Gas enters a vacuum pump from above, through a screwed-in port with a non-return disc below it. This housing carries both and leads the gas sideways into the cylinder.

- Datum: the joint face at shaft height, midway between the screws.
- Cylinder pad: 140 mm wide, from 62 mm below to 68 mm above. Four M8 screws at ±59 mm, 51 mm below and 57 mm above. Inlet slots lie within ±48 mm, from 47 mm below to 52 mm above.
- Port: upright, 45 mm out, M68 x 1.5, sealing on a face 51 mm up; its collar ends at 81 mm. Below that face a neck 57.5 mm across reaches 8 mm down, and the disc shuts against its end. Tightened to 150 N m, then locked.
- Disc: 55 mm across, 40 mm up when shut. Its 8 x 30 mm stem starts 4 mm lower and drops 12 mm to a stop. A 5 mm spring below it rests 20 mm under the datum.
- Full vacuum inside.
- The hood's bay is 146 mm wide, its arch 98 mm.
- 400 a year.

Gas must turn from an upright port into a flat, wide pad, and a cored casting makes that bend in one piece. I cast it in aluminium A356 in sand, parted through the port's axis, with walls of about 7 mm. The vacuum helps the joint: air presses the housing on to its pad with up to 0.1 x 140 x 130 = 1.8 kN.

The barrel is 84 mm across, which leaves 8 mm round the M68 thread and passes the hood's arch. Below the port the elbow widens to 70 mm, so gas has more than 6 mm all round the open disc.

A post stands in the elbow, cast with the rest. Its top, 24 mm up, is the disc's stop, and its reamed 8 mm bore guides the stem. A 5.5 mm pocket goes on down to the spring's seat. A 4 mm hole from the joint side vents the guide, so that the stem doesn't work against trapped oil.

An M6 thread through the barrel takes the set screw that locks the port.

CAD program (build123d, mm):

```python
"""Inlet housing. Cast aluminium cover with an elbow, whose upright barrel holds the non-return valve."""

from itertools import chain
from math import radians, tan
from typing import NamedTuple
from build123d import *

DRAFT = 1
CAST_R = 3
STOCK = 4
CORE_PRINT = 40
DRILL_POINT, RUN_OUT = 140, 3  # a blind thread is drilled so many pitches deeper
EDGE_BREAK = 0.5
CLEAR = {3: 3.4, 4: 4.5, 5: 5.5, 6: 6.6, 8: 9, 10: 11, 12: 14.5}
M6 = (6, 1)
INLET_OFFSET = 45
INLET_BOX, INLET_BOX_T = (-70, 70, -62, 68), 37
INLET_SCREWS, INLET_SCREW_SEAT = [(x, z) for x in (-59, 59) for z in (-51, 57)], 25
BARREL_R, BARREL_WALL, BARREL_Z, BARREL_TOP, SADDLE_R = 42, 7, 40, 81, 28
INLET_SEAT_THREAD = (68, 1.5)
INLET_SEAT_Z = 51
SEAT_R = INLET_SEAT_THREAD[0] / 2
THROAT_D, GUIDE_D, BARREL_RELIEF = 58, 19, (INLET_SEAT_THREAD[0] + 0.4, 3)
SEAT_THREAD_L = 15
SEAT_NECK_L = 8
SEAT_LOCK_Z = 75.5
SEAT_LOCK_L = 8
DISC_T = 1.5
DISC_HUB_L = 4
DISC_LIFT = 12
STEM_D = 8
STEM_L = 30
FACING_T = 1.5
DISC_Z = INLET_SEAT_Z - SEAT_NECK_L - FACING_T - DISC_T
INLET_SPRING_L, SPRING_POCKET_D, STEM_BORE_L = 44, 5.5, 18
TANK_L = 640
ALLOY_STOCK = 3
X, Y, Z = Vector(1, 0, 0), Vector(0, 1, 0), Vector(0, 0, 1)
UP = (Align.CENTER, Align.CENTER, Align.MIN)
CUT = Mode.SUBTRACT


def facing(point, way, x_dir=None):
    """The place at a point whose z points along way."""
    return Plane(origin=point, x_dir=x_dir, z_dir=way).location


def block(x0, x1, y0, y1, z0, z1, mode=Mode.ADD):
    with Locations((x0, y0, z0)):
        Box(x1 - x0, y1 - y0, z1 - z0, align=Align.MIN, mode=mode)


def bosses(points, way, d, length, mode=Mode.ADD):
    with Locations(*[facing(p, way) for p in points]):
        Cylinder(d / 2, length, align=UP, mode=mode)


def holes(points, way, d, depth):
    bosses(points, way, d, depth, CUT)


class Holes(NamedTuple):
    """Like holes: their mouths, the way in, diameter and full depth. They are "drilled", "reamed", "bored" or "flat" at the bottom; a thread has a pitch."""
    points: list
    way: Vector
    d: float
    depth: float
    kind: str = "drilled"
    pitch: float = 0

    @property
    def mouths(self):
        return self.points, self.way, self.d

    @property
    def is_fit(self):
        return self.kind in ("reamed", "bored")

    @property
    def drill_d(self):
        return round(self.d - (0.3 if self.is_fit else self.pitch), 1)

    @property
    def drill_depth(self):
        return self.depth + (1.5 if self.is_fit else RUN_OUT * self.pitch)

    @property
    def tip_depth(self):
        return self.drill_depth + (0 if self.kind == "flat" else self.drill_d / 2 / tan(radians(DRILL_POINT / 2)))


def tapped(points, way, thread, depth):
    return Holes(points, way, thread[0], depth, pitch=thread[1])


def drill(*sets):
    """Cuts holes as the tools leave them, with the drill's run-out and point."""
    rooms = []
    for like in sets:
        with BuildPart(mode=Mode.PRIVATE) as hole:
            Cylinder(like.d / 2, like.depth, align=UP)
            if like.tip_depth > like.depth:
                turned((0, 0), (like.drill_d / 2, 0), (like.drill_d / 2, like.drill_depth), (0, like.tip_depth))
        rooms += [facing(p, like.way) * hole.part for p in like.points]
    add(rooms, mode=CUT)


def faced(*points):
    """Takes the stock off outer faces, each given by the point where it crosses its axis."""
    with Locations(*[facing(p, p) for p in points]):
        Cylinder(2 * TANK_L, 5 * STOCK, align=UP, mode=CUT)


def blend(r=CAST_R):
    """Fillets the corner that the last feature makes with the casting."""
    fillet(edges(Select.NEW), r)


def rims(shape, axis, at, outermost=False):
    """The outlines of the flat faces that cross an axis at one place."""
    outlines = [face.outer_wire() for face in shape.faces().filter_by(axis).filter_by_position(axis, at - 0.001, at + 0.001)]
    return [max(outlines, key=lambda outline: outline.length)] if outermost else outlines


def break_rims(part, levels):
    """Chamfers the outlines of machined faces, each given by its axis and its place on it."""
    chamfer(list(dict.fromkeys(edge for level in levels for rim in rims(part, *level) for edge in rim.edges())), EDGE_BREAK)


def break_mouths(points, way, d):
    """Chamfers the mouths of round pockets; way leads in."""
    with Locations(*[facing(Vector(p) - way * EDGE_BREAK, way) for p in points]):
        Cone(d / 2 + 2 * EDGE_BREAK, d / 2 - EDGE_BREAK, 3 * EDGE_BREAK, align=UP, mode=CUT)


def panel(u0, u1, v0, v1, r):
    """A rectangle with round corners, from its edges."""
    with BuildSketch() as outline:
        with Locations(((u0 + u1) / 2, (v0 + v1) / 2)):
            RectangleRounded(u1 - u0, v1 - v0, r)
    return outline.sketch


def figure(*corners):
    """A polygon; a third number at a corner is its radius."""
    with BuildSketch() as outline:
        Polygon(*[c[:2] for c in corners], align=None)
        for u, v, r in [c for c in corners if len(c) == 3]:
            fillet(outline.vertices().sort_by_distance((u, v, 0))[0], r)
    return outline.sketch


def sharp_corners(sketch):
    ends = [(edge @ t, edge % t) for edge in sketch.edges() for t in (0, 1)]
    meetings = [(vertex, [way for at, way in ends if (at - Vector(vertex)).length < 0.001]) for vertex in sketch.vertices()]
    return [vertex for vertex, (one, other) in meetings if abs(one.dot(other)) < 0.999]


def along_y(sketch, y0, y1, mode=Mode.ADD):
    """Extrudes a sketch in x and z."""
    extrude(Plane.XZ.offset(-y0) * sketch, y1 - y0, dir=Y, mode=mode)


def along_z(sketch, z0, z1, mode=Mode.ADD):
    extrude(Plane.XY.offset(z0) * sketch, z1 - z0, dir=Z, mode=mode)


def drafted(sketch, y0, y1, mode=Mode.ADD, edge=0, angle=DRAFT, true_at=None):
    """Extrudes a sketch in x and z with draft, narrowing toward y1, where its edge may be rounded. It has the sketch's size at y0, or at true_at."""
    with BuildPart() as prism:
        along_y(sketch, y0, y1)
        sides = prism.faces().filter_by(Axis.Y, reverse=True)
        draft(sides, Plane(origin=(0, y0 if true_at is None else true_at, 0), z_dir=Y * (y1 - y0)), angle)
        if edge:
            fillet(prism.edges().group_by(Axis.Y)[-1 if y1 > y0 else 0], edge)
    add(prism.part, mode=mode)


def turned(*corners, at=(0, 0, 0), mode=Mode.ADD):
    """Revolves (radius, z) corners about an upright axis."""
    revolve(Pos(at) * (Plane.XZ * figure(*corners)), Axis(at, Z), mode=mode)


def disc(d, at=(0, 0)):
    with BuildSketch() as outline:
        with Locations(at):
            Circle(d / 2)
    return outline.sketch


def inlet_room():
    x0, x1, z0, z1 = INLET_BOX
    with BuildSketch() as room:
        add(panel(x0 + BARREL_WALL, x1 - BARREL_WALL, z0 + BARREL_WALL, z1 - BARREL_WALL, 1))
        with Locations(*INLET_SCREWS):
            Circle(12, mode=CUT)
        fillet(sharp_corners(room), 4)
    return room.sketch


BARREL_AXIS, BARREL_KNEE = (0, INLET_OFFSET, 0), Axis((0, 2, BARREL_Z), -X)
STEM_END_Z, GUIDE_TOP = DISC_Z - DISC_HUB_L - STEM_L, DISC_Z - DISC_HUB_L - DISC_LIFT
SPRING_SEAT_Z = STEM_END_Z + STEM_BORE_L - INLET_SPRING_L
SEAT_LOCK = (0, INLET_OFFSET - SEAT_R - SEAT_LOCK_L, SEAT_LOCK_Z)
BARREL_BORE = [(SEAT_R + 0.6, BARREL_TOP), (SEAT_R + 0.15, BARREL_TOP - 0.5), (SEAT_R + 0.15, INLET_SEAT_Z + SEAT_THREAD_L + 2),
               (SEAT_R, INLET_SEAT_Z + SEAT_THREAD_L + 2),
               (SEAT_R, INLET_SEAT_Z), (THROAT_D / 2, INLET_SEAT_Z), (THROAT_D / 2, BARREL_Z)]
INLET_HOLES = {
    "joint": [Holes([(x, 0, z) for x, z in INLET_SCREWS], Y, CLEAR[8], INLET_BOX_T + 1),
              Holes([(0, 0, GUIDE_TOP - STEM_L - 2)], Y, 4, INLET_OFFSET)],  # vents the guide
    "lock": [tapped([Vector(SEAT_LOCK) - Y / 2], Y, M6, SEAT_LOCK_L + 2.5)],
    "heads": [Holes([(x, INLET_BOX_T, z) for x, z in INLET_SCREWS], -Y, 14, INLET_BOX_T - INLET_SCREW_SEAT, "flat")],
    "guide": [Holes([(0, INLET_OFFSET, GUIDE_TOP)], -Z, SPRING_POCKET_D, GUIDE_TOP - SPRING_SEAT_Z),
              Holes([(0, INLET_OFFSET, GUIDE_TOP)], -Z, STEM_D, STEM_L + 2, "reamed")],
}
INLET_RIMS = {"joint": (Axis.Y, 0), "barrel": (Axis.Z, BARREL_TOP)}
INLET_MOUTHS = ([(x, INLET_BOX_T - (abs(x) - INLET_BOX[1] / 2) * tan(radians(DRAFT)), z) for x, z in INLET_SCREWS], -Y, INLET_HOLES["heads"][0].d)


def inlet_half(y0, y1, inset=0):
    """One half of the cover's box, with draft from x = 0."""
    _, x1, z0, z1 = INLET_BOX
    with BuildPart() as half:
        block(0, x1 - inset, y0, y1, z0 + inset, z1 - inset)
        draft(half.faces().filter_by(Axis.X, reverse=True), Plane.YZ.offset(x1 / 2), DRAFT)
        fillet(half.faces().sort_by(Axis.X)[-1].edges().filter_by(Axis.Y), 12 - inset)
    return half.part


def barrel_section(*corners):
    """Half of the barrel's section in x and y: round outward, and drawn back into the cover through these corners."""
    with BuildSketch() as half:
        add(disc(2 * BARREL_R, (0, INLET_OFFSET)))
        with Locations((0, INLET_OFFSET)):
            Rectangle(BARREL_R, BARREL_R, align=Align.MIN, mode=Mode.INTERSECT)
        add(figure(*corners, (BARREL_R, INLET_OFFSET), (0, INLET_OFFSET)))
    return half.sketch


def inlet_form():
    """The casting's outside, parted at x = 0, with its machining stock."""
    top, rear, side = BARREL_TOP + ALLOY_STOCK, INLET_OFFSET - BARREL_R, INLET_BOX[1]
    with BuildPart() as barrel:
        along_z(barrel_section((0, rear), (BARREL_R, rear + 1, SADDLE_R)), BARREL_Z, top + 2)
        along_y(figure((0, 0), (side, 0), (side, top - 0.5), (0, top + 1)), 0, 2 * INLET_OFFSET, Mode.INTERSECT)
        revolve(Pos(0, 0, BARREL_Z) * barrel_section((0, INLET_BOX_T / 2), (BARREL_R, INLET_BOX_T / 2)), BARREL_KNEE, 90)
    with BuildPart() as part:
        add(inlet_half(-ALLOY_STOCK - 2, INLET_BOX_T))
        fillet(part.faces().sort_by(Axis.Y)[-1].edges().filter_by_position(Axis.X, 1, side), CAST_R)
        add(barrel.part)
        fillet(edges(Select.NEW).filter_by_position(Axis.X, 1, side), 2 * CAST_R)
        mirror(about=Plane.YZ)
    return part.part


def inlet_core():
    """Room, elbow and throat, with their prints; the guide of the disc's stem stands in the elbow"""
    elbow, throat, guide = BARREL_R - BARREL_WALL, THROAT_D / 2 - ALLOY_STOCK, GUIDE_TOP + ALLOY_STOCK
    with BuildPart() as room:
        add(inlet_half(-CORE_PRINT, -ALLOY_STOCK - 0.5, inset=3))
        mirror(about=Plane.YZ)
        drafted(inlet_room(), -2 * ALLOY_STOCK, INLET_BOX_T - BARREL_WALL, edge=CAST_R, true_at=0)
        bosses([(0, INLET_OFFSET, BARREL_Z + 1)], Z, 2 * BARREL_R, BARREL_TOP, CUT)
        blend(2.5)
    with BuildPart() as core:
        revolve(facing((0, INLET_OFFSET, BARREL_Z), Z, Y) * disc(2 * elbow), BARREL_KNEE, 90)
        turned((0, -INLET_OFFSET), (GUIDE_D / 2, -INLET_OFFSET), (GUIDE_D / 2, guide, 2), (0, guide), at=BARREL_AXIS, mode=CUT)
        turned((0, BARREL_Z), (elbow, BARREL_Z), (elbow, INLET_SEAT_Z - 8, CAST_R), (throat, INLET_SEAT_Z - 3), (throat, BARREL_TOP + CORE_PRINT / 2),
               (0, BARREL_TOP + CORE_PRINT / 2 + 2), at=BARREL_AXIS)
        add(room.part)
    return core.part


with BuildPart() as part:
    add(inlet_form())
    add(inlet_core(), mode=CUT)
    split(bisect_by=Plane.ZX)
    faced(Z * BARREL_TOP)
    turned((0, BARREL_TOP), *BARREL_BORE, (0, BARREL_Z), at=BARREL_AXIS, mode=CUT)
    holes([(0, INLET_OFFSET, INLET_SEAT_Z)], Z, *BARREL_RELIEF)
    holes([(0, INLET_OFFSET, GUIDE_TOP)], Z, GUIDE_D + 1, STOCK)
    break_rims(part, INLET_RIMS.values())
    drill(*chain(*INLET_HOLES.values()))
    break_mouths(*INLET_MOUTHS)

result = part.part
```
